A bench robot's gripper carries 250 g plates. This part hangs under its wrist, turns, and carries the jaw drive. z is from the arm's underside, x the closing direction, both from the wrist's axis.

- **Wrist shaft:** 8 mm, ending at z -8.15, with a 4 mm bore for the jaw motor's leads. A 0.5 mm flat faces -y and ends in a shoulder at z -4.5.
- **Stop pin:** 3 mm, fixed in the arm at y 11.5, down to z -3. It must limit turning to 135° each way.
- **Jaw motor:** 22 mm across, 31 mm long, axis along x at z -21.5. Its face is at x 13, with a 7 mm pilot and M2 threads 17 mm apart. The leads leave its top at x 0; its 3 mm screw runs out both ways.
- **Finger rods:** two, 4 mm, 130 mm long, at y ±15, z -21.5.
- **Fingers:** must stop at x ±19. They grip with 16 N, 23 mm below the rods.

150 a year.

Motor and rods must stay parallel, and square to the wrist, so one milled block of aluminium 6061-T6 holds all three. It is 38 x 38 x 34 mm, and its sides at x ±19 are the fingers' stops.

- **Motor:** slides into a 22.5 mm bore against a 6 mm end wall, and ends 1 mm inside the block, so the finger never strikes it. A groove along the bore's top, open at the same end, lets it go in with its leads attached and leads them to the hollow shaft.
- **Rods:** held in bores along the full 38 mm, which keeps them parallel under the grip. The bores are 4 mm H7, so the rods slide in, and retaining compound fixes them. A bore of 3.97 mm is too tight to press: 0.03 mm on a 4 mm rod brings the thin walls to yield at about 100 MPa, and with friction of 0.15 the push reaches 7 kN, while the 92 mm of rod still outside buckle at 3 kN.
- **Wrist:** an 8.02 mm bore and an M3 set screw on the flat. The flat's shoulder is meant to catch the screw if it works slack, but it lies level with the screw's axis: half the tip lands on the full 8 mm, misses its seat on the flat, and the hand can drop. So the wrist motor's designer is asked to lengthen the shaft's flat by 1.7 mm to z -6.2, just below the 3 mm screw; 1.95 mm of full shaft remains as the shoulder. Raising the screw clear of the shoulder instead would leave only 0.5 mm of block above it.
- **Turning stop:** a curved groove, 3.4 mm wide and 2.5 mm deep, gives the pin 270°. Its solid gap lies over the set screw's hole, so the two don't meet.

CAD program (FreeCAD, mm):

```python
"""Hand."""

import math

import FreeCAD as App
import Part
from FreeCAD import Vector

X, Y, Z = Vector(1, 0, 0), Vector(0, 1, 0), Vector(0, 0, 1)


def grid(xs, ys, zs):
    """Every point of the given coordinates; each may be one number or several."""
    xs, ys, zs = [v if hasattr(v, "__iter__") else [v] for v in (xs, ys, zs)]
    return [Vector(x, y, z) for x in xs for y in ys for z in zs]


def pair(half, middle=0):
    return middle + half, middle - half


WRIST_SWING = 135
JAW_Z = -21.5
ROD_Y = 15
HAND = 38
JAW_FACE = 13
WRIST_D = 8
WRIST_SCREW_Z = -4.5
LEAD_WAY = Vector(-HAND / 2, 0, JAW_Z + 11), 5, HAND / 2 + 5  # mouth, width and length of the groove for the jaw motor's leads


def holes(points, way, d, depth):
    return [Part.makeCylinder(d / 2, depth, p, way) for p in points]


def arc_slot(radius, start, sweep, width):
    def polar(r, angle):
        a = math.radians(angle)
        return Vector(r * math.cos(a), r * math.sin(a), 0)

    end, middle = start + sweep, start + sweep / 2
    inner, outer = radius - width / 2, radius + width / 2
    start_tip = polar(radius, start) + polar(width / 2, start - 90)
    end_tip = polar(radius, end) + polar(width / 2, end + 90)
    arcs = [
        Part.Arc(polar(outer, start), polar(outer, middle), polar(outer, end)),
        Part.Arc(polar(outer, end), end_tip, polar(inner, end)),
        Part.Arc(polar(inner, end), polar(inner, middle), polar(inner, start)),
        Part.Arc(polar(inner, start), start_tip, polar(outer, start)),
    ]
    return Part.Face(Part.Wire([arc.toShape() for arc in arcs]))


h = HAND / 2
bottom = JAW_Z - 13.5
hand = Part.makeBox(HAND, HAND, -1 - bottom, Vector(-h, -h, bottom))

slot = arc_slot(11.5, 91 - WRIST_SWING, 2 * WRIST_SWING - 2, 3.4)
cuts = [slot.translated(Vector(0, 0, -3.5)).extrude(Vector(0, 0, 2.5))]
cuts += holes([-Z], -Z, WRIST_D + 0.02, 12)
cuts += holes(grid(0, -h, WRIST_SCREW_Z), Y, 3, h)
cuts += holes(grid(0, -h, WRIST_SCREW_Z), Y, 4, 7)
cuts += holes(LEAD_WAY[:1], X, *LEAD_WAY[1:])
cuts += holes(grid(-h, 0, JAW_Z), X, 22.5, h + JAW_FACE)
cuts += holes(grid(JAW_FACE, 0, JAW_Z), X, 7.1, 1.5)
cuts += holes(grid(h, 0, JAW_Z), -X, 3.8, h)
cuts += holes(grid(h, 0, pair(8.5, JAW_Z)), -X, 2.4, h)
cuts += holes(grid(h, 0, pair(8.5, JAW_Z)), -X, 4.3, 3)
cuts += holes(grid(h, pair(ROD_Y), JAW_Z), -X, 4, HAND)  # H7; retaining compound fixes the rods

for tool in cuts:
    hand = hand.cut(tool)

result = hand.removeSplitter()
Part.show(result)
```
